Four cables from below meet four leads from above beside the upright of a portable instrument. Something has to hold their sockets.
- Sockets: thread M12 x 0.75 with a flat 5.4 from the centre, body 15 across, fitted from below; panel nut 16 across. Plugs, 15 across, go on from above by hand.
- The upright has two M4 threads, 40 apart on a level line. Flat metal ends 9 mm below that line.
- A motor housing overhangs 76 above the line. A plug with its tail needs 24 over the panel, and its lead must bend above that.
- Reach from the upright: 70 at most.
- Pushing a plug home may take 100 N.
- Sockets mustn't turn when nuts are tightened.
- 40 a year.

An angle of 2.66 mm sheet does this with one bend: a foot on the upright and a shelf for the sockets. Laser cutting makes the socket holes as circles with a flat, so the sockets can't turn, at no extra step.

The shelf is 66 wide and reaches 51 out. Three sockets stand in a row 40 from the upright, 22 apart, and the fourth 21 nearer in. That leaves 5 mm or more between nuts. The foot is 24 long and hangs down, with its screws 16 below the shelf's top. It ends 8 below the screws, still on flat metal, and 60 mm stays free above the shelf for plugs and leads.

100 N at 40 mm is 4 N m. Across the 66 mm bend this gives 51 MPa, low for 5052-H32, which also bends without cracking at the 3.2 mm inner radius. Outer corners are rounded by 3 mm, and the part is tumbled.

CAD program (FreeCAD, mm):

```python
"""Yoke bracket. The tilt motor and the tilt slip ring are plugged in here.

It is drawn lying on its foot: in place, x points down from the shelf's top and z points out from the upright.
"""

import math

import FreeCAD as App
import Part
from FreeCAD import Vector

CLEARANCE = {3: 3.4, 4: 4.5, 5: 5.5, 6: 6.6, 8: 9.0, 10: 11.0}
EASY = 0.1  # room round a socket's thread, and at its flat
SHEET = 2.66

MICRO_THREAD = 12
MICRO_FLAT = 5.4
BRACKET_BEND, BRACKET_FOOT, BRACKET_SCREW, BRACKET_RIM = 3.2, 24, 16, 11

# A bent angle; its foot runs along x from the standing leg's outer face.
half = 33
screw_y = 20
sockets = [(0, 19), (22, 40), (0, 40), (-22, 40)]  # y, height: tilt motor, spin motor, payload, spin encoder
high = max(z for _, z in sockets) + BRACKET_RIM
screws = [(BRACKET_SCREW, way * screw_y) for way in (-1, 1)]


def socket_hole():
    """Its flat keeps the socket from turning."""
    r = MICRO_THREAD / 2 + EASY
    hole = Part.makeCylinder(r, SHEET + 2, Vector(-1, 0, 0), Vector(1, 0, 0))
    above_flat = Part.makeBox(SHEET + 4, 4 * r, r, Vector(-2, -2 * r, MICRO_FLAT + EASY))
    return hole.cut(above_flat)


def at(x, z):
    """A point of the section, on the bracket's end."""
    return Vector(x, -half, z)


def bend(radius):
    """A quarter round the bend's centre, from the leg to the foot."""
    centre = BRACKET_BEND + SHEET
    middle = centre - radius * math.sqrt(0.5)
    return Part.Arc(at(centre - radius, centre), at(middle, middle), at(centre, centre - radius)).toShape()


flat = BRACKET_BEND + SHEET  # where the bend ends, on both legs
foot = Part.makePolygon([at(flat, 0), at(BRACKET_FOOT, 0), at(BRACKET_FOOT, SHEET), at(flat, SHEET)])
leg = Part.makePolygon([at(SHEET, flat), at(SHEET, high), at(0, high), at(0, flat)])
section = Part.Wire([bend(BRACKET_BEND + SHEET)] + foot.Edges + [bend(BRACKET_BEND)] + leg.Edges)
bracket = Part.Face(section).extrude(Vector(0, 2 * half, 0))

# the corners of both legs: the only edges as long as the sheet is thick
corners = [e for e in bracket.Edges if abs(e.Length - SHEET) < 1e-4]
bracket = bracket.makeFillet(3, corners)

for y, z in sockets:
    bracket = bracket.cut(socket_hole().translated(Vector(0, y, z)))
for x, y in screws:
    bracket = bracket.cut(Part.makeCylinder(CLEARANCE[4] / 2, SHEET + 2, Vector(x, y, -1)))

result = bracket
Part.show(result)
```
